This piston closes a gripper's jaws downward and opens them upward, at up to 6.5 bar, over 8.3 mm. Heights count from the cap's floor, on which it rests when closed. The cap is 53 mm wide inside, with an R3 corner, and its rim is at 22.5 mm. The cylinder is 57 mm wide from 27.7 mm to its roof at 43 mm, and wider below; 3 mm airways enter at 24 and 43 mm. A 29 mm collar, bored 16 mm, hangs down to 28 mm and is the upper stop.

A spring, 40 mm outside and 30.4 mm inside, stands between roof and piston, 39.5 mm long when closed, and pushes with 500 to 810 N. The 15.93 mm rod ends at 13.7 mm and guides the piston; it has an M6 thread for a 25 mm screw, 18 mm engaged, and a 2.7 mm locating hole 5.5 mm off centre toward 330°. A magnetic sensor at 330°, 38.5 mm up and 37.5 mm out, must follow the stroke. We build 1,500 a year.

Spring length and seal position pull in opposite directions, so the piston is a deep cup. The spring stands on a floor 3.5 mm up, in a 41 mm pocket, while the sealed crown sits at the top, from 26.2 to 34.2 mm. The seal's groove then runs between 28.5 and 40.2 mm, always in the 57 mm bore and clear of both airways.

It is turned from 7075-T6, for low moving mass, and hard anodised. The crown is 56.7 mm across; only its X-ring, squeezed 14 percent, touches the bore. A 46 mm skirt leaves air 3.5 mm of room in the cap.

A 22 mm hub takes the rod 6 mm deep, with an O-ring that stops air along the screw. Its top, at 19.7 mm, meets the collar after 8.3 mm. The floor between hub and wall bends at each grip, so an R2 fillet eases the hub's root.

Two 4 × 5 mm magnets sit in the crown, 7° either side of 330°. A pressed pin holds that angle.

The model, in build123d:

```python
"""Piston. Cup piston with a sealed crown, a spring pocket and a hub for the rod"""

from math import radians, tan
from build123d import *

JAW_ANGLES = (90, 210, 330)
SENSOR_ANGLE = JAW_ANGLES[2]        # the jaw over the position sensor's slot
PISTON_STROKE = 8.3                 # from the cap's floor up to the collar
EDGE = 0.4                          # chamfer on edges in view
LEAD = 0.3                          # lead-in on seats and spigots
DRILL_POINT, REAM_STOCK = 140, 0.2
BORE_D, ROOF = 57, 23.5
ROD_D = 16
COLLAR_END = 8.5
BOSS_H = 17
FLANGE_T = 6
CAP_H = BOSS_H + FLANGE_T
CAP_FLOOR = 3.5
CENTRE_SCREW_L = 25
CENTRE_ENGAGED = 18
CLOCK_PIN_D = 2.5
CLOCK_PIN_R = 5.5
CLOCK_SEAT_D, CLOCK_SEAT_DEPTH, CLOCK_SEAT_MOUTH = 2.48, 3.5, 2.9           # reamed in the piston for a press fit
PISTON_PLAY, ROOF_GAP = 0.3, 0.5    # the rod carries the piston clear of the bore, which only the seal touches
PISTON_FOOT_D, PISTON_FOOT_H, PISTON_FLOOR = 20, 0.5, 3.5
SKIRT_D, CROWN_T, HUB_D, PILOT_DEPTH = 46, 8, 22, 6
SEAT_D = 41                         # the spring's pocket
HUB_ROOT = 2                        # fillet between hub and floor, which bends at every grip
PISTON_GROOVE_D, PISTON_GROOVE_W = 52.5, 3.4
CENTRE_HOLE, CENTRE_SEAT_D = 6.6, 11
CENTRE_GLAND_D, CENTRE_GLAND_W, CENTRE_GLAND_DEPTH = 18.3, 2, 2.6           # depth to its middle
MAGNET_L = 5
MAGNET_R = 23.4
MAGNET_HOLE = 4.1
MAGNET_ANGLES = (SENSOR_ANGLE - 7, SENSOR_ANGLE + 7)    # like poles up, behind the sensor's slot: about 4 mT on its floor over the whole stroke
CROWN_TOP = CAP_H + ROOF - ROOF_GAP - PISTON_STROKE - CAP_FLOOR
HUB_TOP = CAP_H + COLLAR_END - PISTON_STROKE - CAP_FLOOR
PISTON_SEAL_Z = CROWN_TOP - CROWN_T / 2
CENTRE_SEAT_Z = HUB_TOP - PILOT_DEPTH - (CENTRE_SCREW_L - CENTRE_ENGAGED)


def ring(r, angles, z=0, flip=False):
    """Places on a circle, X pointing outward; flipped for work from below."""
    return [Rot(0, 0, a) * Pos(r, 0, z) * Rot(180 * flip, 0, 0) for a in angles]


def point_length(d):
    return d / 2 / tan(radians(DRILL_POINT / 2))


def turned(profile):
    """A body of revolution about Z from (radius, height) points."""
    with BuildPart() as body:
        with BuildSketch(Plane.XZ):
            with BuildLine():
                Polyline(*profile, close=True)
            make_face()
        revolve(axis=Axis.Z)
    return body.part


def hole(*steps, mouth=0, point=False):
    """The room of a hole down -Z: (diameter, depth) steps, a 90 degree mouth, and the drill's point."""
    first, (last, end) = steps[0][0], steps[-1]
    profile = [(0, 0), (mouth / 2, 0), (first / 2, (first - mouth) / 2)] if mouth else [(0, 0), (first / 2, 0)]
    for (d, depth), (following, _) in zip(steps, steps[1:]):
        profile += [(d / 2, -depth), (following / 2, -depth)]
    return turned(profile + [(last / 2, -end), (0, -end - point * point_length(last))])


crown, skirt, hub, under = (BORE_D - PISTON_PLAY) / 2, SKIRT_D / 2, HUB_D / 2, CROWN_TOP - CROWN_T
groove_low, groove_high = PISTON_SEAL_Z - PISTON_GROOVE_W / 2, PISTON_SEAL_Z + PISTON_GROOVE_W / 2
with BuildPart() as piston:
    add(turned([
        (0, 0), (PISTON_FOOT_D / 2, 0), (PISTON_FOOT_D / 2 + PISTON_FOOT_H, PISTON_FOOT_H), (skirt - EDGE, PISTON_FOOT_H),
        (skirt, PISTON_FOOT_H + EDGE), (skirt, under), (crown - EDGE, under), (crown, under + EDGE),
        (crown, groove_low), (PISTON_GROOVE_D / 2, groove_low), (PISTON_GROOVE_D / 2, groove_high), (crown, groove_high),
        (crown, CROWN_TOP - 2 * EDGE), (crown - 2 * EDGE, CROWN_TOP), (SEAT_D / 2 + LEAD, CROWN_TOP), (SEAT_D / 2, CROWN_TOP - LEAD),
        (SEAT_D / 2, PISTON_FLOOR), (hub, PISTON_FLOOR), (hub, HUB_TOP - LEAD), (hub - LEAD, HUB_TOP), (0, HUB_TOP),
    ]))
    # fillet at the hub's root
    fillet(piston.edges().filter_by_position(Axis.Z, PISTON_FLOOR, PISTON_FLOOR).sort_by(SortBy.RADIUS)[0], HUB_ROOT)
    # pilot for the rod with the O-ring's gland, and the central screw's seat
    with Locations((0, 0, HUB_TOP)):
        add(hole((ROD_D, CENTRE_GLAND_DEPTH - CENTRE_GLAND_W / 2), (CENTRE_GLAND_D, CENTRE_GLAND_DEPTH + CENTRE_GLAND_W / 2),
                 (ROD_D, PILOT_DEPTH), (CENTRE_HOLE, HUB_TOP), mouth=ROD_D + 2 * LEAD), mode=Mode.SUBTRACT)
    with Locations(Rot(180, 0, 0)):
        add(hole((CENTRE_SEAT_D, CENTRE_SEAT_Z), mouth=CENTRE_SEAT_D + 2 * LEAD), mode=Mode.SUBTRACT)
    # the clocking pin's seat and two magnet pockets, all toward the position sensor
    with Locations(*ring(CLOCK_PIN_R, [SENSOR_ANGLE], HUB_TOP - PILOT_DEPTH)):
        add(hole((CLOCK_SEAT_D, CLOCK_SEAT_DEPTH), (CLOCK_PIN_D - REAM_STOCK, CLOCK_SEAT_DEPTH + 0.6), mouth=CLOCK_SEAT_MOUTH, point=True), mode=Mode.SUBTRACT)
    with Locations(*ring(MAGNET_R, MAGNET_ANGLES, CROWN_TOP)):
        add(hole((MAGNET_HOLE, MAGNET_L), mouth=MAGNET_HOLE + 2 * LEAD), mode=Mode.SUBTRACT)

result = piston.part
```
